A hand lever that unclamps a tape feeder swings 15° on this part. The lever is a plastic hub with a steel crank let into its back, together 4.7 mm thick; the crank is 2 mm thick with a 6.00 mm bore, and the plastic has a 6.1 mm bore.

It turns on a cast aluminium boss that has a seat 6.00 mm across and 1 mm deep, with an M4 thread below. Hand and spring together load the pivot with up to 50 N. The lever must stay free however firmly the joint is tightened, and must not wobble noticeably. It is used at every feeder change, in a dry room. Quantity: 4,000 a year.

To keep the lever free under a tight screw, the clamping force must bypass it. A sleeve does this: the M4 screw clamps it to the boss, and the lever turns on its outside.

It is 6.0 mm long. One millimetre stands in the boss's seat, which takes the side load off the screw, and 5.0 mm remains for a lever 4.7 mm thick. The 0.3 mm left over is the end play.

The outside is 5.96 mm, with 0.04 mm of play in the steel crank, which carries the load. There 50 N over 5.96 x 2 mm is only about 4 MPa. A 4.3 mm bore clears the screw and leaves a wall of 0.8 mm.

I turn it from 303 stainless, which cuts cleanly and does not rust. It has no flange, because the screw's head is wide enough to retain the lever.

CAD program (CadQuery, mm):

```python
"""Lever sleeve."""

import cadquery as cq

RUN = 0.04
END_PLAY = 0.1
CLEAR = {1.6: 1.8, 2: 2.2, 2.5: 2.7, 3: 3.2, 4: 4.3}
SLEEVE_SEAT = 1  # a pivot sleeve stands so deep in its boss
LEVER_W = (5.2, 9.9, 14)
LEVER_BORE = 6
LEVER_SCREW_W = LEVER_W[1] + 2 * END_PLAY

d = LEVER_BORE - RUN
length = LEVER_SCREW_W - LEVER_W[0] + END_PLAY + SLEEVE_SEAT
m = 4

result = cq.Workplane("XY").circle(d / 2).circle(CLEAR[m] / 2).extrude(length)
```
